- Holds a drone's rotor motor, spray lance and position lamp on the end of an arm.
- Datum: motor axis crossing arm axis; x outward, z up.
- Arm tube: 50 mm outside, ends at x = -8, with a 3.6 mm side hole at x = -24.
- Motor: base at z = 31, spigot 36 × 2 mm, M4 threads at x ±18, y ±39. It draws air through its base, mostly inboard and outboard of the middle. Inside the spigot the rotor's screw and its 18 mm washer turn, and reach down to z = 26.
- Lance: 48 mm flange at z = -36, holes for M3 at x ±16, y ±10.
- Lamp: 49.9 mm spigot, 17 mm long, shoulder at x = 56, M3 side holes at x = 46. Its lead comes through the arm.
- Loads: 250 N upward, 15 N m about the motor axis, 21 N m about the arm.
- The motor must be set upright at assembly.
- Outdoors, wet; 400 a year.

Everything here hangs on one tube end, so I mill a single sleeve from 6061-T6, 56 mm outside and 124 mm long.

The arm enters a 50.2 mm bore for 60 mm. A keel under the sleeve has a slit about 57 mm long, and two M4 screws draw it shut. I estimate a grip of at least 32 N m against the 21 asked, still to be tested. An M3 peg in the tube's 3.6 mm hole leaves a little rotation, so the motor can be set upright before clamping.

The motor stands on a shelf 90 × 52 × 6 mm, centred by a 36.1 mm bore. The shelf is short along the arm to leave most of the air holes open.

The keel's flat carries the lance on four M3 threads. The slit runs between two of them, so the lance's screws are tightened only after the clamp. A 48 mm bore links both ends for the lamp's lead.

CAD program (build123d, mm):

```python
"""Motor mount."""

import math
from build123d import *

SOCKET_D = 50.2
SLEEVE_R = 28
BLEND_R = 8.5
LEAD_IN = 0.5
TUBE_SPAN = (448, 972)
MOTOR_X = 980
HEAD_ROOM = 8
KEEL_Z = -36
PINCH_Z = -31
PINCH_SEAT = 8
SLIT_W = 3
MOUNT_SPAN = (-68, 56)
MOUNT_PINCH = (-58, -42)
MOUNT_SLIT_END = -12  # above the lance's flange, so that the sleeve closes on the tube
MOUNT_PIN_X = -24
MOUNT_BORE = 48
MOUNT_SHELF = (26, 45, 6)  # half length, half width, thickness
LAMP_SOCKET = 32
MOTOR_Z = 31
MOTOR_SCREWS = [(x, y) for x in (-18, 18) for y in (-39, 39)]
PILOT_BORE = 36.1
LAMP_SCREW_X = 46
LANCE_SCREWS = [(x, y) for x in (-16, 16) for y in (-10, 10)]
PITCH = {3: 0.5, 4: 0.7, 5: 0.8, 6: 1}
THREAD = {3: 9, 4: 9.5}  # depth of blind threads
CLEAR = {3: 3.4, 4: 4.5, 5: 5.5, 6: 6.6}
X, Y, Z = Vector(1, 0, 0), Vector(0, 1, 0), Vector(0, 0, 1)
UP = (Align.CENTER, Align.CENTER, Align.MIN)
CUT = Mode.SUBTRACT


def facing(point, way):
    """A place at the point whose z looks that way."""
    return Plane(origin=point, z_dir=way).location


def rod(points, way, d, length, mode=Mode.ADD):
    """Cylinders that start at the points and run that way."""
    with Locations(*[facing(p, way) for p in points]):
        Cylinder(d / 2, length, align=UP, mode=mode)


def hole(points, way, d, depth):
    rod(points, way, d, depth, CUT)


def tapped(points, way, m, depth):
    """Blind threads, drilled two pitches deeper."""
    hole(points, way, m, depth)
    hole(points, way, m - PITCH[m], depth + 2 * PITCH[m])


def socket(point, way, d, depth):
    """A bore with a lead-in."""
    hole([point], way, d, depth)
    with Locations(facing(point, way)):
        Cone(d / 2 + LEAD_IN, d / 2, LEAD_IN, align=UP, mode=CUT)


def level(points, z):
    return [(x, y, z) for x, y in points]


def joined(runs):
    """A face from arcs (three points) and corners (one point), with lines between them."""
    edges = []
    for run, after in zip(runs, runs[1:] + runs[:1]):
        if len(run) == 3:
            edges.append(Edge.make_three_point_arc(*run))
        if (run[-1] - after[0]).length > 1e-6:
            edges.append(Edge.make_line(run[-1], after[0]))
    face = Face(Wire(edges))
    return face if face.normal_at().Z > 0 else -face


def belt(*wheels):
    """The taut outline round circles (x, y, radius), taken anticlockwise."""
    leaves = [math.atan2(b[1] - a[1], b[0] - a[0]) - math.acos((a[2] - b[2]) / math.dist(a[:2], b[:2]))
              for a, b in zip(wheels, wheels[1:] + wheels[:1])]
    runs = []
    for k, (x, y, r) in enumerate(wheels):
        start, sweep = leaves[k - 1], (leaves[k] - leaves[k - 1]) % math.tau
        runs.append([Vector(x + r * math.cos(start + sweep * f), y + r * math.sin(start + sweep * f)) for f in ((0, 0.5, 1) if r else (0,))])
    return joined(runs)


def blend(height):
    """The fillet between a sleeve and a flat face, with its centre at that height above the sleeve's axis, for the quadrant +x +y."""
    centre = Vector(math.sqrt((SLEEVE_R + BLEND_R) ** 2 - height ** 2), height)
    return centre, centre.normalized() * SLEEVE_R


def shelf(half, under, top):
    """A flat shelf on top of a sleeve, blended into it."""
    centre, touch = blend(under - BLEND_R)
    foot = Vector(centre.X, under)
    arc = [touch, centre + (foot + touch - 2 * centre).normalized() * BLEND_R, foot]
    right = [arc, [Vector(half, under)], [Vector(half, top)]]
    return joined([[Vector()], *right, *[[Vector(-p.X, p.Y) for p in run[::-1]] for run in right[::-1]]])


def keeled_sleeve():
    return belt((0, 0, SLEEVE_R), (-13, KEEL_Z + 2, 2), (13, KEEL_Z + 2, 2))


def pinch(xs, span):
    """A slit through the keel, drawn shut by M4 screws."""
    with BuildSketch(Plane.XY.offset(KEEL_Z)) as slit:
        SlotCenterToCenter(span[1] - span[0], SLIT_W)
    extrude(Pos(sum(span) / 2, 0, 0) * slit.sketch, amount=-KEEL_Z - 20, mode=CUT)
    hole([(x, 0, PINCH_Z) for x in xs], -Y, 4, 30)
    hole([(x, 0, PINCH_Z) for x in xs], Y, CLEAR[4], 30)
    hole([(x, PINCH_SEAT, PINCH_Z) for x in xs], Y, HEAD_ROOM, 30)


(x0, x1), (length, width, thickness) = MOUNT_SPAN, MOUNT_SHELF
with BuildPart() as mount:
    with BuildSketch(Plane.YZ.offset(x0)):
        Circle(SLEEVE_R)
    extrude(amount=x1 - x0)
    with BuildSketch(Plane.YZ.offset(x0)):
        add(keeled_sleeve())
    extrude(amount=length - x0)
    with BuildSketch(Plane.YZ):
        add(shelf(width, MOTOR_Z - thickness, MOTOR_Z))
    extrude(amount=length, both=True)
    socket((x0, 0, 0), X, SOCKET_D, TUBE_SPAN[1] - MOTOR_X - x0)
    socket((x1, 0, 0), -X, SOCKET_D, LAMP_SOCKET)
    hole([(x0, 0, 0)], X, MOUNT_BORE, x1 - x0)
    socket((0, 0, MOTOR_Z), -Z, PILOT_BORE, 16)
    hole(level(MOTOR_SCREWS, MOTOR_Z), -Z, CLEAR[4], 7)
    tapped(level(LANCE_SCREWS, KEEL_Z), Z, 3, THREAD[3])
    hole([(MOUNT_PIN_X, 0, 0)], Y, 3, 40)
    hole([(LAMP_SCREW_X, -40, 0)], Y, 3, 80)
    pinch(MOUNT_PINCH, (x0 - 10, MOUNT_SLIT_END))

result = mount.part
```
